Joins a drone's left leg, as seen from the front, to the underside of its lower plate. Datum: craft's centre on that underside; x right, y toward the tail, z up, mm.
- M3 screws come down through the 1.5 plate at x -64.5 and -75.5, y ±13.5, and M3 tie bolts at x -69, y ±7. All need threads here. Above the plate a block backs it from x -60 to -81.
- The leg ends in a tongue 7 thick and 11 wide, leaning 20 degrees. Two shoulder screws along y hold it at (x, z) -82.01, -14.45 and -79.68, -8.06. Shoulders are 2.98 x 14, followed by 4 of M2.5 thread; they enter from the nose side.
- Any leg must fit; the tongue's holes are 3 wide and lie within 0.02.
- A shell leaves 3.5 below the plate, outboard of x -59.2, and a window at x -72.7 to -85.8, y ±9.3.
- Landing: 70 N up at x -150, with 35 N of sideways drag, inward or outward, at the ground, z -206.
- 100 a year.

A landing tries to prise the bracket off the plate. About the backing block's outer edge, with the drag outward, the tie bolts carry (70 x (150 - 81) + 35 x 206)/12 = 1003 N, about 500 N each. Threads in 3 mm of aluminium 6061-T6 hold that.

The shape follows the shell: a base 3 mm thick above it, and a fork 18 mm wide and 17.7 deep through its window. The fork's inboard face is at x -73, 0.3 mm from the window's edge, to keep the base short between fork and tie bolts. With this face at x -74.5, 5.5 mm from the bolts, the stress where the base meets the fork may reach 1003 x 5.5/16.4 = 336 MPa if only the width of the two cheeks works, and 6061-T6 yields at 276 MPa. At x -73, 4 mm from the bolts, it is at most 1003 x 4/16.4 = 245 MPa.

A 7.1 mm slot takes the tongue and leaves cheeks of 5.45 mm, so the screws work in double shear. Both cheeks are reamed to 3 mm from the nose side. The last 3.7 mm of the tail cheek is tapped M2.5. The reamed holes lie within 0.02 mm, so legs interchange.

It is milled from solid and anodised. A 4.5 mm chamfer trims the fork's lower inboard edge.

The model, in FreeCAD:

```python
"""Left bracket."""

import FreeCAD as App
import Part
from FreeCAD import Vector

MID_Z = 221.5
PLATE_GAP, PLATE_T = 28.5, 1.5
FLOOR_Z = MID_Z - PLATE_GAP / 2
LOWER_Z = FLOOR_Z - PLATE_T
TRACK, SPLAY = 300, 20
FOOT_D = 16
CROSS_BOLTS, CROSS_INBOARD = (195.5, 202.3), 1.2
CROSS_HOLE = 3
CROSS_DEEP = 14.3
FORK_X, FORK_W, FORK_H, FORK_SLOT, FORK_CHAMFER, SLOT_END_X = (73, 85.5), 18, 17.7, 7.1, 4.5, 73.5
BRACKET_IN, BRACKET_L, BRACKET_T, BRACKET_CORNER, BRACKET_SCREWS = 60, 36, 3, 4, [(x, y) for x in (64.5, 75.5) for y in (-13.5, 13.5)]
TIE_X = 69
TIE_Y = 7
LEG = App.Placement(Vector(TRACK / 2, 0, FOOT_D / 2), App.Rotation(Vector(0, 1, 0), -SPLAY))
BRACKET_HOLES = BRACKET_SCREWS + [(TIE_X, -TIE_Y), (TIE_X, TIE_Y)]
FORK_POINTS = [LEG.multVec(Vector(-CROSS_INBOARD, 0, up)) for up in CROSS_BOLTS]
FORK_HOLES = [(p.x, p.z - LOWER_Z) for p in FORK_POINTS]
side = -1

plate_w = FORK_X[1] - BRACKET_IN
plate_x = side * (BRACKET_IN + FORK_X[1]) / 2
bracket = Part.makeBox(plate_w, BRACKET_L, BRACKET_T, Vector(plate_x - plate_w / 2, -BRACKET_L / 2, -BRACKET_T))
corners = [e for e in bracket.Edges if e.BoundBox.ZLength > BRACKET_T / 2]
bracket = bracket.makeFillet(BRACKET_CORNER, corners)
bracket = bracket.cut([Part.makeCylinder(1.5, BRACKET_T + 2, Vector(side * x, y, -BRACKET_T - 1)) for x, y in BRACKET_HOLES])

fork_l = FORK_X[1] - FORK_X[0]
fork_x = side * sum(FORK_X) / 2
fork = Part.makeBox(fork_l, FORK_W, FORK_H, Vector(fork_x - fork_l / 2, -FORK_W / 2, -FORK_H))
inner_edge = [e for e in fork.Edges
              if e.CenterOfMass.distanceToPoint(Vector(side * FORK_X[0], 0, -FORK_H)) < 0.01]
fork = fork.makeChamfer(FORK_CHAMFER, inner_edge)
bracket = bracket.fuse(fork).removeSplitter()

r = FORK_SLOT / 2
end_x, open_x = side * SLOT_END_X, side * (SLOT_END_X + 15)
z = -FORK_H - 1
a, b = Vector(end_x, r, z), Vector(end_x, -r, z)
c, d = Vector(open_x, -r, z), Vector(open_x, r, z)
slot = Part.Wire([
    Part.Arc(a, Vector(end_x - side * r, 0, z), b).toShape(),
    Part.LineSegment(b, c).toShape(),
    Part.LineSegment(c, d).toShape(),
    Part.LineSegment(d, a).toShape(),
])
bracket = bracket.cut(Part.Face(slot).extrude(Vector(0, 0, FORK_H + 2)))

for d, deep in ((CROSS_HOLE, CROSS_DEEP), (2.5, FORK_W)):
    bracket = bracket.cut([Part.makeCylinder(d / 2, deep, Vector(side * x, -FORK_W / 2, z), Vector(0, 1, 0)) for x, z in FORK_HOLES])

result = bracket.removeSplitter()
Part.show(result)
```
